Four of these carry the floor of a small robot's eight-sided tower, and each also ties a narrow wall, 18.5 mm wide inside, to the wide walls at 135° on both sides. Heights are taken down from the floor's underside. M3 screws cross the narrow wall 4.7 mm either side of its middle at 32.4 mm, and each wide wall 6.75 mm from the seam at 9.9 mm. The floor's M3 screw comes from above, 6 mm in from the narrow wall. More than 20 mm down, motor ears and screw heads occupy the wide walls from 3.2 mm beyond the seams. Wall nuts are tightened from outside, with no access inside; on one bracket the two lower screws come from outside. Either wide wall can bring in 3.7 N from its wheel. The room is warm and dry, and the yearly need is 40.

One piece that reaches three walls sets their angles and holds the floor, so I make it in solid PLA by printing, on its top flange.

- **Wings:** 11.5 mm long on the wide walls, ending 14.9 mm down, above the motors' ears.
- **Foot:** a strip 17.8 mm wide runs down the narrow wall to 37.4 mm. It is 2 mm thick with a central rib, and thickens to 4 mm round the two lower screws.
- **Screws:** every wall screw's position has a 2 mm leg and a 2 mm deep hexagon pocket. Heads glued in there make studs for outside nuts, and the pockets also hold nuts where screws come from outside.
- **Floor screw:** an 8.8 mm boss, 5.5 mm deep, takes a 4 mm long threaded insert, which holds better than a thread cut in PLA.

The flange is 2.4 mm thick. At 3.7 N stiffness and screw room set the sizes, not strength.

CAD program (OpenSCAD, mm):

```openscad
// Floor bracket. Origin at the top, in the middle of the narrow wall's inner face. It carries the floor and ties three walls.

$fn = 96;
eps = 0.01;

ROOT2 = sqrt(2);
M3_CLEAR = 3.4;
NUT_AF = 5.5;
HEX_HEAD_H = 2;
INSERT_M3 = 4;
SHEET = 2.5;
// sides of the inner octagon
NARROW_SIDE = 18.5;
WIDE_SIDE = 48.5;
NARROW_IN = NARROW_SIDE / 2 + WIDE_SIDE / ROOT2;
WIDE_IN = WIDE_SIDE / 2 + NARROW_SIDE / ROOT2;
FOOT_Z = 19;
WALL_H = 96;
RIM_Z = FOOT_Z + WALL_H;
// bolts, from the middle of their wall
NARROW_BOLT = 4.7;
WIDE_BOLT = 17.5;
LOW_BOLT_Z = 28.5;
MID_BOLT_Z = 51;
LEG = 2;
// hexagon pockets hold the wall screws' heads, so that the screws stand as studs
WING_T = LEG + HEX_HEAD_H;
POCKET_AF = NUT_AF + 0.2;
FLOOR_BRACKET_DEEP = 10.5;
FLOOR_FLANGE = 2.4;
FLOOR_BOLT_IN = 6;
FLOOR_BOSS = 8.8;
FLOOR_BOSS_H = 5.5;
// the floor bracket's wings on the wide walls and its foot on the narrow one
WING_L = 11.5;
FOOT_W = 17.8;
BOLT_MARGIN = 5;
SPACER_L = 25;
BOARD_T = 1.6;
FLOOR_TOP = RIM_Z - 2 * SPACER_L - BOARD_T;
FLOOR_Z = FLOOR_TOP - SHEET;

ALONG_WIDE = [-1, 1] / ROOT2;
INTO_WIDE = [-1, -1] / ROOT2;

seam = [0, NARROW_SIDE / 2];
end = seam + ALONG_WIDE * WING_L;
tip = end + INTO_WIDE * WING_T;
root = seam + [-LEG, LEG - WING_T * ROOT2];
foot_top = LOW_BOLT_Z - FLOOR_Z + BOLT_MARGIN;
foot = LOW_BOLT_Z - FLOOR_Z - BOLT_MARGIN;
heel = [-FLOOR_BRACKET_DEEP, FLOOR_BOSS / 2];
wing_h = FLOOR_Z + BOLT_MARGIN - MID_BOLT_Z;

function flipped(points) = [for (p = points) [p[0], -p[1]]];

// A frame on the side of the tower that looks toward way: its z points outward, its y up.
module side(way, out, along = 0, z = 0) {
    translate([-NARROW_IN, 0, -FLOOR_Z])
        rotate([0, 0, way])
            translate([out, along, z])
                rotate([90, 0, 90])
                    children();
}

// A plate that hangs down from the top
module plate(h) {
    translate([0, 0, -h])
        linear_extrude(height = h)
            children();
}

module wall_bolt() {
    translate([0, 0, -LEG - eps])
        cylinder(d = M3_CLEAR, h = LEG + 2 * eps);
    translate([0, 0, -WING_T - eps])
        rotate([0, 0, 30])
            cylinder(r = POCKET_AF / 2 / cos(30), h = HEX_HEAD_H + eps, $fn = 6);
}

difference() {
    union() {
        // floor flange
        plate(FLOOR_FLANGE)
            polygon(concat([seam, end, tip, heel], flipped([heel, tip, end, seam])));

        // wings
        plate(wing_h)
            polygon(concat([seam, end, tip, root], flipped([root, tip, end, seam])));

        // foot
        rotate([90, 0, 0])
            linear_extrude(height = FOOT_W, center = true)
                polygon([
                    [0, 0],
                    [-LEG, 0],
                    [-LEG, foot_top + HEX_HEAD_H],
                    [-WING_T, foot_top],
                    [-WING_T, foot],
                    [0, foot]
                ]);

        // rib
        translate([-WING_T, -LEG / 2, foot_top])
            cube([WING_T, LEG, -foot_top]);

        // boss
        translate([-FLOOR_BOLT_IN, 0, -FLOOR_BOSS_H])
            cylinder(d = FLOOR_BOSS, h = FLOOR_BOSS_H);
    }

    // insert, with a flat of the bore toward the rib so that it stays clear of it
    translate([-FLOOR_BOLT_IN, 0, -FLOOR_BOSS_H - eps])
        rotate([0, 0, 180 / $fn])
            cylinder(d = INSERT_M3, h = FLOOR_BOSS_H + 2 * eps);

    for (hand = [1, -1]) {
        side(0, NARROW_IN, -hand * NARROW_BOLT, LOW_BOLT_Z) wall_bolt();
        side(hand * 45, WIDE_IN, -hand * WIDE_BOLT, MID_BOLT_Z) wall_bolt();
    }
}
```
